Two cargo bays side by side need a wall between them. It stands upright on the middle plane; y points forward, z is height.

- Tray below: its floor slopes from z 450 at y −85.5 to 444 at y 232.5, where 9 mm high rims stand. A groove at least 5 mm wide runs between them.
- Housing behind: wall at y −106.5 up to z 512, then a ledge back to a second wall at y −201.5. In the middle of that wall a recess, 83 mm wide, reaches back to y −236.5 between z 515.5 and 608.5; it is open to both bays. Ribs on the first wall leave 5.2 mm.
- Shelf above: underside at z 705, with a 5 mm groove.
- Shut doors: inside at y 248 by the shelf, curving out to y 257 by the tray.

Parcels of 5 kg press on it with about 8 N when the robot turns or brakes. Guests must not be able to pull it out. It goes in together with the tray, before the shelf's load comes on. 800 a year.

The wall is flat and lightly loaded, so it is laser-cut from 4 mm ABS sheet; a mould would bring nothing here. At 4 mm it drops into the 5 mm grooves without force.

The grooves at foot and top hold it upright. Its foot stands between the tray's two rims with 0.4 mm of play at each end, so it can't slide out through an open door. Above the rims it widens forward to y 243, 5 mm short of the doors at the shelf and 14 mm at the tray, and back over the ledge to y −196. In front, nothing thicker than 14 mm can slip past.

At the rear a straight edge would not part the bays: it ends 40 mm short of the back of the housing's recess. Through that gap, 93 mm high, small parcels can slip into the next bay and a guest's hand can reach them. So the rear edge has a tongue from z 518 to 606 that reaches back to y −234.5, with its free corners rounded by 4 mm. That leaves at least 2 mm to the recess, and the wall still slides in from the front.

The top edge stays 0.4 mm under the shelf, so the shelf rests on its own supports until it sags that far. At the housing's first wall and over its ledge there is about 1 mm. The inner corner over the ledge has a 16 mm radius, and the exposed corners are rounded by 4 mm for hands.

The part in build123d (millimetres):

```python
"""Lower divider. Its foot stands between the front and the rear rim of the tray."""

import math
from build123d import *

WALL = 3
DRAFT = 1
SLOPE = math.tan(math.radians(DRAFT))
RIM = 2.5
TUB_WALL = 3.5
TUB_FRONT = 270
TUB_REAR = -205
TUB_FLOOR = 437
TUB_STEPS = ((-110, 507), (-120, 857))  # y and z of the step under and over the rear wall
BAY_FLOOR_T, BAY_FLOOR_H, BAY_FLOOR_REAR, BAY_FLOOR_NOSE = 3, 12, -88, (224, (76, 245, 6), (59, 235, 6))  # the tray in the lower bays
SHELF_Z = 696
SHELF_H = 12
DIVIDER_T = 4
DIVIDER_PLAY = 0.4
DIVIDER_REAR = TUB_REAR + 9
DIVIDER_FRONT = 243
DIVIDER_TONGUE = (-234.5, 518, 606)  # fills the recess in the housing's rear wall: y of its end, z from and to
X, Y, Z = Vector(1, 0, 0), Vector(0, 1, 0), Vector(0, 0, 1)


def outline(corners):
    """A face from corners (u, v) or (u, v, radius)."""
    runs = []
    for k, corner in enumerate(corners):
        here, before, after = (Vector(*corners[(k + d) % len(corners)][:2]) for d in (0, -1, 1))
        if len(corner) < 3:
            runs.append((here,))
            continue
        a, b = (before - here).normalized(), (after - here).normalized()
        half = math.acos(a.dot(b)) / 2
        leg = corner[2] / math.tan(half)
        runs.append((here + a * leg, here + (a + b).normalized() * corner[2] * (1 / math.sin(half) - 1), here + b * leg))
    edges = []
    for run, after in zip(runs, runs[1:] + runs[:1]):
        if len(run) == 3:
            edges.append(Edge.make_three_point_arc(*run))
        if (run[-1] - after[0]).length > 1e-6:
            edges.append(Edge.make_line(run[-1], after[0]))
    face = Face(Wire(edges))
    return face if face.normal_at().Z > 0 else -face


def prism(face, axis, start, end):
    """An outline drawn out along an axis; its coordinates are (y, z) along X, (x, z) along Y, (x, y) along Z."""
    plane = {"X": Plane.YZ, "Y": Plane.XZ, "Z": Plane.XY}[axis]
    way = {"X": X, "Y": Y, "Z": Z}[axis]
    return Solid.extrude(Pos(way * start) * (plane * face), way * (end - start))


def tub_floor(y, inset=0.0):
    return TUB_FLOOR + inset + (TUB_FRONT - y) * SLOPE


def tub_step(y):
    """Underside of the lower rear step."""
    return TUB_STEPS[0][1] + (TUB_STEPS[0][0] - y) * SLOPE


def divider(corners):
    with BuildPart() as plate:
        add(prism(outline(corners), "X", -DIVIDER_T / 2, DIVIDER_T / 2))
    return plate.part


wall, top = TUB_STEPS[0][0] + TUB_WALL + 1, SHELF_Z + SHELF_H - WALL - DIVIDER_PLAY
step, foot = tub_step(DIVIDER_REAR) + TUB_WALL + 1, lambda y, up: (y, tub_floor(y, TUB_WALL + up))
toe, heel, over = BAY_FLOOR_NOSE[-1][1] - RIM - DIVIDER_PLAY, BAY_FLOOR_REAR + RIM + DIVIDER_PLAY, BAY_FLOOR_H + 0.5
tail, low, high = DIVIDER_TONGUE

result = divider([(*foot(toe, BAY_FLOOR_T), 2), (*foot(toe, over), 0.5), (*foot(DIVIDER_FRONT, over), 4), (DIVIDER_FRONT, top, 4), (DIVIDER_REAR, top, 4),
                (DIVIDER_REAR, high, 4), (tail, high, 4), (tail, low, 4), (DIVIDER_REAR, low, 0.5), (DIVIDER_REAR, step, 4),
                (wall, step, 16), (*foot(wall, over), 4), (*foot(heel, over), 0.5), (*foot(heel, BAY_FLOOR_T), 2)])
```
